Number needed: 8,000 a year, one per pump. The pilot spool tells the pump's main valve when to reverse. It slides in a brass sleeve bored 6.5.

From the sleeve's middle, supply enters at 0 through 1 mm holes. Signals leave at ±6 through 0.6 holes, and exhausts lie at ±12, again 1 mm. In each position one signal must be fed and the other vented. At ±19.9 the bore opens into pockets 9.6 across, whose floors may serve as end stops. The pockets end at ±21.9.

Beyond each end lies an air chamber. A moving plate there pushes the spool across and is itself stopped 22.25 from the middle, so the spool must have changed over by then. Afterwards chamber air at up to 7 bar presses on the spool's end with 23 N and must not drive it out. Air is damp and filtered; 6 million strokes a year.

O-rings can seal here, because the signal holes that they must cross are only 0.6 wide. Four rings, 4 × 1.5, sit at ±6 and ±16 on 4 mm roots. In the 6.5 bore that leaves 1.25 for the cord, a 17% squeeze. The inner pair crosses the signal holes, and the outer pair stays clear of the exhausts.

The spool works 1.8 either side of the middle. Each end is therefore 22.25 + 1.8 = 24.05 out, and a plate has pushed it fully across when the plate reaches its own stop. Grooves at ±22.1 take E-clips, which meet the pocket floors after 2.2. The plate thus stops 0.4 before a clip takes load, and only the 23 N of air rests on the clips.

Stainless 303 turns well and stands damp air. The body is ground to 6.4 and necked to 5 between the rings for air to pass.

The model, in CadQuery:

```python
"""Pilot spool."""

import cadquery as cq

DIAPHRAGM_X = 34.5
DIAPHRAGM_T = 1.5
PLATE_T = 2
STROKE = 19
ROD_END = DIAPHRAGM_X - DIAPHRAGM_T / 2 - PLATE_T
STOP_X = ROD_END - STROKE / 2
GROOVE_W = 2
PILOT_STEP = 6
PILOT_SHIFT = 1.8
PILOT_D = 6.4
PILOT_NECK = 5
PILOT_RING = 4
PILOT_RINGS = [-16, -PILOT_STEP, PILOT_STEP, 16]
PILOT_TIP = STOP_X + PILOT_SHIFT
E_ROOT = 4
E_WIDTH = 0.75
E_Z = PILOT_TIP - 1.95


def grooved(radius, grooves):
    """The corners of (middle, width, root diameter) grooves in a cylinder, rising."""
    return [p for z, w, d in sorted(grooves) for p in ((radius, z - w / 2), (d / 2, z - w / 2), (d / 2, z + w / 2), (radius, z + w / 2))]


SPOOL_CHAMFER = 0.4
E_GROOVES = [(way * (E_Z + E_WIDTH / 2), E_WIDTH, E_ROOT) for way in (-1, 1)]
PILOT_NECKS = [(z, GROOVE_W, PILOT_RING) for z in PILOT_RINGS] + [(z, w, PILOT_NECK) for z, w in ((0, 8), (-11, 6), (11, 6))]
d = PILOT_D
end = PILOT_TIP
grooves = PILOT_NECKS + E_GROOVES

tip = [(d / 2, end - SPOOL_CHAMFER), (d / 2 - SPOOL_CHAMFER, end), (0, end)]
bottom = [(r, -z) for r, z in reversed(tip)]

result = (
    cq.Workplane("XZ")
    .polyline(bottom + grooved(d / 2, grooves) + tip)
    .close()
    .revolve(360, (0, 0, 0), (0, 1, 0))
)
```
